- Carries both removable wing panels of a 31 kg UAV through its body.
- It slides into three sleeves with a 30 mm bore: one in the body, reaching 148 mm each side of the centre, and one in each wing, from 150.5 to 405 mm.
- One M4 screw a side, from above at 385 mm, keeps the wing from sliding off. Its thread sits in a plug that is made to fit inside the joiner's end. The plug's nose stands 3 mm out of the end.
- Side plates support the body's sleeve at 80 mm from the centre.
- Worst case, 4.4 g: 669 N a wing, acting 828 mm from the centre.
- Fitted and drawn by hand in the field, in dust and damp; 60 a year.

Between the side plates the bending moment is 669 N x 0.748 m = 500 N·m. A tube 29.9 mm outside and 25 mm inside has a section modulus of 1,342 mm³, so it sees 373 MPa. Only a strong alloy holds that: 7075-T6 yields at about 500 MPa. With a 1.5 mm wall the stress would be about 550 MPa, and the tube would yield.

It is sawn from drawn tube to 804 mm, which puts about 250 mm into each wing and leaves room for the plug's nose. Centreless grinding to 29.9 mm gives 0.1 mm of play in the sleeves, enough to slide by hand without a loose wing. Anodising protects the surface.

A 4.5 mm hole through the upper wall at each end passes the M4 screw. It lies near the tip of the joiner, where little bending is left.

CAD program (FreeCAD, mm):

```python
"""Wing joiner. Z runs along the span from the body's centre, and +Y is up."""

import FreeCAD as App
import Part
from FreeCAD import Vector

CLEAR = {3: 3.4, 4: 4.5, 5: 5.5, 6: 6.6}  # clearance holes, ISO 273
SIDES = (-1, 1)
JOINER_D = 30
JOINER_WALL = 2.5
JOINER_HALF = 402
JOINER_PLAY = 0.1
LOCK_Y = 385


d = JOINER_D - JOINER_PLAY
wall = JOINER_WALL - JOINER_PLAY / 2
first = -JOINER_HALF
last = JOINER_HALF
holes = [(side * LOCK_Y, CLEAR[4]) for side in SIDES]

part = Part.makeCylinder(d / 2, last - first, Vector(0, 0, first))
part = part.cut(Part.makeCylinder(d / 2 - wall, last - first, Vector(0, 0, first)))
for z, size in holes:
    part = part.cut(Part.makeCylinder(size / 2, d, Vector(0, 0, z), Vector(0, 1, 0)))

result = part
Part.show(result)
```
